- Carries a control console on the end of a beam and closes the beam's two tubes, which hold a vacuum of 85 kPa.
- Datum: the centre of the hose opening; x runs up the console's slope, y across.
- The tubes end in one plane under this part. Each covers x = -27 to 43 mm; in y they reach from 28 to 85 mm on either side.
- Hoses pass between the tubes, through a bought bushing that snaps into a Ø50 hole.
- The console's floor is 1.9 mm sheet with Ø9 holes at x = ±58, y = ±50. M8 × 12 screws come from above, on 2.5 mm lock washers; no nut can be reached from below.
- The operator pushes, pulls or lifts with 300 N on a handle 139 mm above this part's top, anywhere from x = -190 to 122 mm and out to y = ±178 mm.
- Volume: 200 a year. Indoor use.

One flat plate can be end cap, mounting flange and hose opening at once. It is laser-cut from S235, which welds airtight to the tubes, and coated with the beam.

It measures 140 × 180 mm. The width leaves 5 mm outside each tube for the weld. The Ø50 opening stays inside the 56 mm gap between the tubes, so it doesn't break into the vacuum.

With no access for nuts, the four M8 holes are tapped in the plate itself. At 7.94 mm thickness the M8 × 12 screws engage about 7.6 mm and end just short of the underside. At worst 300 N pulls at a corner of the handle, 190 mm down the slope and 178 mm to the side. Square to the plate, that loads the nearest screw with 300 × (1/4 + 190/232 + 178/200) = 590 N; a slanting pull brings it to about 650 N. The M8 threads hold many times that. The rows lie outside the tubes' ends, so the threads don't open the reserve. They are made after welding, which would otherwise distort them.

The part in CadQuery (millimetres):

```python
"""Console plate."""

import cadquery as cq

M8 = 8
MEDIUM = 7.94
CAP_R = 6
BEAM_HALF = 85
WINDOW_D = 50
MOUNT_L = 140
MOUNT_BOLTS = (116, 100)


result = (
    cq.Workplane("XY")
    .rect(MOUNT_L, 2 * BEAM_HALF + 10)
    .extrude(MEDIUM)
    .edges("|Z")
    .fillet(CAP_R)
    .faces(">Z")
    .workplane(origin=(0, 0, MEDIUM))
    .hole(WINDOW_D)
    .faces(">Z")
    .workplane(origin=(0, 0, MEDIUM))
    .rarray(*MOUNT_BOLTS, 2, 2)
    .hole(M8)
)
```
